- Job: holds the upper ring of a machine's base frame above the lower ring, one at each corner. 1,200 a year.
- Below: a ring of flat bars on edge, 5 thick and 30 high, 497 x 447 outside. Its top is 30 mm above the bed.
- Above: a ring of 30 x 30 x 5 steel angle, 497 x 443 outside. Its underside is 158.5 mm above the bed.
- Sheet covers lie flat on the outside of the frame, so nothing may stand out past 497 x 447.
- Load: a figure of up to 50 kg stands on the upper ring, and someone may push it sideways with 250 N. Assume that one post takes all of it.
- Indoors, in steam; the frame is painted after it is joined.

The two rings leave 158.5 - 30 = 128.5 mm, and that is the post's length, sawn square at both ends.

It is the same 30 x 30 x 5 angle as the upper ring, in S235, which welds to both rings. An angle suits a corner. Its two outer faces line up with the covers, and its open side leaves room to lay the weld inside, where it doesn't lift the sheet.

Strength is no issue. The figure's 500 N on 275 mm² is about 2 MPa. A 250 N push on one post held at both ends bends it with 250 x 64 mm = 16 N m, about 15 MPa on this section.

There are no holes: the covers' screws go into the rails, so each post is one saw length that fits any corner.

CAD program (CadQuery, mm):

```python
"""Corner post. Drawn lying along x, with its heel on the axis and its middle at the origin; in the frame it stands upright."""

import cadquery as cq

SKIN = 1.5
ANGLE, ANGLE_WALL = 30, 5  # steel angle of the post and the upper ring
BATTEN = 40
BASE_H = 200
BASE_TOP = BATTEN + BASE_H
BED_T = 10
BED_TOP = BATTEN + BED_T
FRAME_TOP = BASE_TOP - SKIN

length = FRAME_TOP - BED_TOP - 2 * ANGLE

result = (
    cq.Workplane("YZ")
    .polyline([(0, 0), (ANGLE, 0), (ANGLE, ANGLE_WALL), (ANGLE_WALL, ANGLE_WALL), (ANGLE_WALL, ANGLE), (0, ANGLE)])
    .close()
    .extrude(length / 2, both=True)
)
```
